Eight RJ45 plugs side by side need a housing that guides them, holds their latches and carries the contact springs. Datum: board top z = 0, front y = 0, middle x = 0.

- Plugs: IEC 60603-7, 11.68 x 6.6 mm, latch up, 15.75 mm apart, axis at z = 9.3. Latch passage 6.3 mm wide, lever slot 4.06, catch at y = 2.4. Pull on a latched plug: 89 N.
- Springs: eight per port, 1.02 mm apart, 0.48 wide and 0.45 thick, pushed in from the front. Their legs' upper faces lie at z = 1.3; tails enter the board at y = 10.3 and 11.9 alternately. Barbs 0.6 wide sit 2 mm ahead of the tails. The tips press upward at y = 12.6, z = 8.8 and swing down under a plug.
- Shield round it: inside 126.6 mm wide, y = 0.2 to 16.3, top z = 16.3. Its fingers, 2.4 mm wide, reach into each port's sides to y = 4.9.
- Board: 3 mm holes at x = 0 and ±31.5, y = 12; wave-soldered.
- V-0, 60 °C.

I mould all eight ports in one piece of PBT-GF30 V0, which is stiff and stands wave soldering. One slide forms the ports from the front.

Each cavity narrows to 11.9 x 6.8 mm at the plug's stop, which leaves about 0.2 mm of play. Two shoulders hold the latch. They shear over 2 x 2.2 x 2 mm, so 89 N makes 10 MPa. Three six-sided posts, 3.1 mm across their corners, crush into the 3 mm board holes and pass the pull on.

Below each port a keel has grooves 0.44 mm wide that wedge the 0.48 mm springs. Notches take the barbs, and the grooves' ends stop the springs' heels.

At the back a comb with 0.6 mm slots keeps the tips apart, and they press up against its bar. Its thin ribs are only 0.8 mm high so that the melt fills them. Thick places between the ports are cored from above.

CAD program (FreeCAD, mm):

```python
"""Jack body."""

from math import cos, pi, radians, sin, tan

import FreeCAD as App
import Part
from FreeCAD import Vector

PORT_PITCH = 15.75
PORTS = [(i - 3.5) * PORT_PITCH for i in range(8)]
COLUMNS = [(i - 4) * PORT_PITCH for i in range(9)]  # the lines between the ports
BOARD_FRONT = 2
SHIELD_T, SHIELD_R, SHIELD_W, SHIELD_D = 0.2, 0.2, 127, 16.5
FINGER_W = 2.4
FINGER_ROOT = 6.7
FINGER_GAP = 0.4
FINGER = [(FINGER_ROOT, SHIELD_T / 2), (6.1, SHIELD_T / 2), (5.62, 3.8), (6.1, 4.9)]  # its middle line; a plug presses the crown back by 0.3, at 1.7 N
JACK_FOOT, JACK_TOP, DRAFT = 3.5, 16.3, 0.5
CAVITY_W, CAVITY_H, FLOOR_Z = 11.9, 6.8, 5.9
ROOF_Z = FLOOR_Z + CAVITY_H
PORT_Z = FLOOR_Z + CAVITY_H / 2
LATCH_W, KEY_W, SHOULDER_Z = 6.3, 4.06, 14.3
CATCH_Y, STOP_Y, NOSE_Y = 2.4, 8.9, 11.3  # a plug goes 0.6 past its catch, so that the latch clicks
SILL_Y, SILL_Z, CHANNEL_W = 4, 4.5, 8.2
COMB_W, COMB_FOOT, COMB_Z, COMB_BAR = 0.6, 6.1, 8.8, 0.9
COMB_Y, COMB_SLANT = 12.9, 27  # the slots' ends follow the swing of the springs' tips
COMB_RIB = 0.8  # the comb's thin ribs stand no higher than the melt fills
KEEL_Y, KEEL_L, KEEL_Z, GROOVE_Z, GROOVE_W, GROOVE_MOUTH = 7.4, 5.7, 0.8, 1.3, 0.44, 0.66  # its grooves wedge the springs' legs
HEEL_STOP = 0.07  # a spring's heel meets the keel's underside so far ahead of its tail
JACK_WALL, POCKET_Z = 1.4, 4.9
POSTS, POST_D, POST_L = [(x, 12) for x in COLUMNS[2:7:2]], 3.1, 4  # they enter the board before the tails
PINS = {n: (4.5 - n) * 1.02 for n in range(1, 9)}
BARB_L = 0.6
BARB_AHEAD = 2
NOTCH_W = 0.56
TAIL_Y = {1: 10.3, 0: 11.9}  # odd pins end short, even pins long; short legs keep crosstalk low


def tip_room(inset):
    """Corners (y, z) of the room for the springs' tips: in the comb's slots, or inset to its ribs."""
    slant, top = radians(COMB_SLANT), COMB_Z - inset
    end = lambda z: (COMB_Y + (COMB_Z - z) * tan(slant) - inset / cos(slant), z)
    return [(NOSE_Y, COMB_FOOT), end(COMB_FOOT), end(top), (NOSE_Y, top)]


def block(width, depth, height, origin):
    """A box centred in x on its origin, that reaches back and up from there."""
    x, y, z = origin
    return Part.makeBox(width, depth, height, Vector(x - width / 2, y, z))


def prism(corners, direction):
    """A solid with the given corners at its start, extruded along the direction."""
    return Part.Face(Part.makePolygon(corners + corners[:1])).extrude(direction)


def drafted(left, low, width, height, depth):
    """A box that reaches back from y = 0 and narrows by the draft."""
    right, high = left + width, low + height
    inset = depth * tan(radians(DRAFT))
    return Part.makeWedge(
        left, 0, low, low + inset, left + inset,
        right, depth, high, high - inset, right - inset,
    )


def sunk(left, front, width, depth, top, bottom):
    """A box that reaches down from its top and narrows by the draft."""
    shape = drafted(left, front, width, depth, top - bottom)
    return shape.rotated(Vector(0, 0, 0), Vector(1, 0, 0), -90).translated(Vector(0, 0, top))


def plug_room():
    """The hollows of one port that open to the front."""
    width, height = CAVITY_W + 0.15, CAVITY_H + 0.15  # drafted down to size at the stop
    finger_w, finger_h = 2 * (FINGER_ROOT + FINGER_GAP), FINGER_W + 2 * FINGER_GAP
    channel_w = CHANNEL_W + 0.2
    front = [
        drafted(-width / 2, PORT_Z - height / 2, width, height, STOP_Y - SHIELD_T),
        # recesses for the shield's fingers
        drafted(-finger_w / 2, PORT_Z - finger_h / 2, finger_w, finger_h, FINGER[-1][1] + FINGER_GAP),
        # channel for the springs' arms; the plug rides on the ledges beside it
        drafted(-channel_w / 2, SILL_Z, channel_w, PORT_Z - SILL_Z, STOP_Y - SHIELD_T),
    ]
    room = [shape.translated(Vector(0, SHIELD_T, 0)) for shape in front]
    # the latch passes under the two shoulders
    room.append(block(LATCH_W, CATCH_Y + 0.1 - SHIELD_T, SHOULDER_Z - PORT_Z, (0, SHIELD_T, PORT_Z)))
    # room for the plug's nose, between the two stops
    room.append(block(CHANNEL_W, NOSE_Y - STOP_Y, ROOF_Z - SILL_Z - 0.1, (0, STOP_Y, SILL_Z + 0.1)))
    # the back wall is a comb; the springs' tips reach 1.2 under its bar
    for x in PINS.values():
        room.append(prism([Vector(x - COMB_W / 2, y, z) for y, z in tip_room(0)], Vector(COMB_W, 0, 0)))
        room.append(block(COMB_W, COMB_RIB, ROOF_Z - COMB_Z - COMB_BAR, (x, NOSE_Y, COMB_Z + COMB_BAR)))
    room.append(prism([Vector(-PINS[1], y, z) for y, z in tip_room(COMB_RIB)], Vector(2 * PINS[1], 0, 0)))
    return room


back = SHIELD_D - SHIELD_T

# all that is hollow in one port
hollows = plug_room()
# the springs fold round the floor's edge; the shield closes this gap
hollows.append(block(CHANNEL_W, SILL_Y, FLOOR_Z - JACK_FOOT, (0, 0, JACK_FOOT)))
mouth = [(GROOVE_MOUTH / 2, 0), (GROOVE_W / 2, 0.3), (-GROOVE_W / 2, 0.3), (-GROOVE_MOUTH / 2, 0)]
for n, x in PINS.items():  # grooves, whose ends stop the springs' heels, and notches for the barbs
    tail = TAIL_Y[n % 2]
    hollows.append(block(GROOVE_W, tail - HEEL_STOP - KEEL_Y, GROOVE_Z, (x, KEEL_Y, 0)))
    hollows.append(block(NOTCH_W, BARB_L, GROOVE_Z, (x, tail - BARB_AHEAD, 0)))
    # their flared mouths
    hollows.append(prism([Vector(x + dx, KEEL_Y + dy, 0) for dx, dy in mouth], Vector(0, 0, GROOVE_Z)))
# slot for the latch's lever
hollows.append(block(KEY_W, STOP_Y, JACK_TOP - SHOULDER_Z, (0, 0, SHOULDER_Z)))
# the latch springs up behind the shoulders
hollows.append(sunk(-(LATCH_W + 0.1) / 2, CATCH_Y, LATCH_W + 0.1, NOSE_Y - CATCH_Y, JACK_TOP, ROOF_Z - 0.1))
# coring behind the comb
hollows.append(sunk(-CHANNEL_W / 2, back - 2 * JACK_WALL, CHANNEL_W, JACK_WALL, JACK_TOP, COMB_Z + JACK_WALL))
port = hollows[0].multiFuse(hollows[1:]).removeSplitter()

body_w = SHIELD_W - 2 * SHIELD_T
body = drafted(-body_w / 2, -back, body_w, 2 * back, JACK_TOP - JACK_FOOT)
body = body.rotated(Vector(0, 0, 0), Vector(1, 0, 0), 90).translated(Vector(0, 0, JACK_FOOT))
body = body.common(block(SHIELD_W + 2, SHIELD_D, JACK_TOP + 1, (0, SHIELD_T, 0)))
top_face = max(body.Faces, key=lambda face: face.CenterOfMass.z)
body = body.makeChamfer(SHIELD_R, top_face.Edges)

keels = [
    block(CHANNEL_W + 2 * JACK_WALL, KEEL_L, JACK_FOOT - KEEL_Z, (x, KEEL_Y, KEEL_Z))
    for x in PORTS
]
body = body.multiFuse(keels)
for x in PORTS:
    body = body.cut(port.translated(Vector(x, 0, 0)))

core_w = PORT_PITCH - CHANNEL_W - 2 * JACK_WALL
core_end = SHIELD_W / 2 - SHIELD_T - JACK_WALL  # the outermost cores leave the end walls standing
for y, z in ((SHIELD_T, ROOF_Z + JACK_WALL), (STOP_Y, POCKET_Z)):
    cores = []  # coring between the ports
    for x in COLUMNS:
        left, right = max(x - core_w / 2, -core_end), min(x + core_w / 2, core_end)
        cores.append(sunk(left, y + JACK_WALL, right - left, back - y - 2 * JACK_WALL, JACK_TOP, z))
    body = body.cut(cores)

feet = [
    sunk(x - JACK_WALL / 2, BOARD_FRONT + 1, JACK_WALL, NOSE_Y, JACK_FOOT, 0)
    for x in COLUMNS[1:-1]
]
for x, y in POSTS:
    cone = Part.makeCone(POST_D / 2 + 0.1, POST_D / 2 + 0.2, JACK_FOOT, Vector(x, y, 0))
    feet.append(cone.rotated(Vector(x, y, 0), Vector(0, 0, 1), 90))  # the seam lies inside the foot
body = body.multiFuse(feet).removeSplitter()

posts = []  # posts, whose corners crush in the board's holes and take the plug's push and pull
for x, y in POSTS:
    corners = [
        Vector(x + POST_D / 2 * sin(i * pi / 3), y + POST_D / 2 * cos(i * pi / 3), 0)
        for i in range(6)
    ]
    post = prism(corners, Vector(0, 0, -POST_L))
    tip = min(post.Faces, key=lambda face: face.CenterOfMass.z)
    posts.append(post.makeChamfer(0.5, tip.Edges))
body = body.multiFuse(posts).removeSplitter()

result = body
Part.show(result)
```
